Please design the floor of a small drone's hub; 60 a year. Datum: hub centre, x aft, y right.

It ties four arm clamps together. On each 45 degree line, a clamp has M3 bolts 58 and 82 mm out, 14 mm to either side, and 3 mm locating pins 60 and 74 mm out. Each arm brings 8.8 N m, shared with a second plate whose mid-plane is 32 mm higher.

A side wall stands on its edge. The wall's foot runs through (-84, ±35), (-81, ±55), (-60, ±76), (70, ±76) and (100, ±50), with 10 mm corners.

Other M3 points: (±34, ±70), (0, ±70), (±22.5, ±22.5), (±12, -40) and (73, ±26). A tweeter at (73, 0) needs a 40 mm mouth, and a rangefinder looks down at (86, 37). Grommets for 17 and 11 mm holes sit at (0, -55) and (-71, -22); they fit 2 mm walls. The bay above needs cooling air.

Everything here is holes in one plane, so a flat blank does the job: 2 mm 6061-T6, laser-cut, deburred and anodised. Sixty a year pays for no press tool, and the grommets want 2 mm.

The arm moment becomes a pull of 8.8 N m / 32 mm = 275 N in the plate. Even if a single pin carried it all, the bearing pressure would be 275 / (3 x 2) = 46 MPa, far below yield.

Pin holes are 3.2 mm, closer than the 3.4 mm screw holes, so the pins place the clamps before the bolts tighten. The uneven pin spacing is kept, so a clamp fits one way only.

The outline follows the wall's foot. Air enters through three slots, 90 x 7 mm, in the middle, where no clamp bears. They end 8 mm short of the tweeter's mouth. The rangefinder looks through a 10 mm hole.

The model, in OpenSCAD:

```openscad
// Lower plate.

$fn = 96;

M3_CLOSE = 3.2;
M3_CLEAR = 3.4;
ARM_ANGLES = [135, 45, 315, 225];
CLAMP_R = 70;
CLAMP_BOLT_Y = 14;
ROOT_KEY_X = -10;
DOWEL_X = 4;
PLATE_T = 2;
CLAMP_L = 32;
CLAMP_LUG = 8;
CLAMP_BOLT_X = (CLAMP_L - CLAMP_LUG) / 2;
HUB_W = 78;
HUB_REAR = 104;
BREAST_X = -84;
FOOTPRINT = [[BREAST_X, 35], [-81, 55], [-60, HUB_W - 2], [70, HUB_W - 2], [HUB_REAR - 4, 50]];  // half of the outline, along the wall's foot
PLAN_R = 10;
COLUMN_Y = 70;
COLUMN_X = 34;
CANOPY_SCREWS = [for (i = [-1, 1], j = [-1, 1]) [i * COLUMN_X, j * COLUMN_Y]];
SHELL_SCREWS = [[0, COLUMN_Y], [0, -COLUMN_Y]];
BOARD_HOLES = 45;
GROMMET_AT = [0, -55];
GROMMET_HOLE = 17;
HARNESS_AT = [-71, -22];
HARNESS_HOLE = 11;
GRIP_Y = -40;
GRIP_SCREWS = [for (i = [-1, 1]) [i * 12, GRIP_Y]];
TWEETER_X = 73;
TWEETER_MOUTH = 40;
TWEETER_EARS = 52;
RANGER_AT = [86, 37];

// The four corners of a rectangle whose middle lies at x.
function corners(size, x = 0) =
    [for (i = [-1, 1], j = [-1, 1]) [x + i * size[0] / 2, j * size[1] / 2]];

// An outline from its +y half.
function whole(half) = concat(
    [for (p = half) [p[0], -p[1]]],
    [for (i = [len(half) - 1 : -1 : 0]) half[i]]
);

CLAMP_BOLTS = corners([2 * CLAMP_BOLT_X, 2 * CLAMP_BOLT_Y], CLAMP_R);
BOARD_SCREWS = corners([BOARD_HOLES, BOARD_HOLES]);
TWEETER_SCREWS = [for (j = [-1, 1]) [TWEETER_X, j * TWEETER_EARS / 2]];
CLAMP_PINS = [[CLAMP_R + ROOT_KEY_X, 0], [CLAMP_R + DOWEL_X, 0]];

// A rounded outline of the hub.
module plan(half) {
    offset(r = PLAN_R)
        offset(delta = -PLAN_R)
            polygon(whole(half));
}

module holes(points, d) {
    for (p = points)
        translate(p)
            circle(d = d);
}

module slot(length, width) {
    hull()
        for (i = [-1, 1])
            translate([i * (length - width) / 2, 0])
                circle(d = width);
}

linear_extrude(PLATE_T)
    difference() {
        plan(FOOTPRINT);

        for (a = ARM_ANGLES)
            rotate(a) {
                holes(CLAMP_BOLTS, M3_CLEAR);
                holes(CLAMP_PINS, M3_CLOSE);
            }
        holes(concat(CANOPY_SCREWS, SHELL_SCREWS, TWEETER_SCREWS, BOARD_SCREWS, GRIP_SCREWS), M3_CLEAR);

        translate(HARNESS_AT)
            circle(d = HARNESS_HOLE);
        translate(GROMMET_AT)
            circle(d = GROMMET_HOLE);
        translate(RANGER_AT)
            circle(r = 5);
        translate([TWEETER_X, 0])  // sound outlet
            circle(d = TWEETER_MOUTH);
        for (y = [-12, 0, 12])  // air inlets
            translate([0, y])
                slot(90, 7);
    }
```
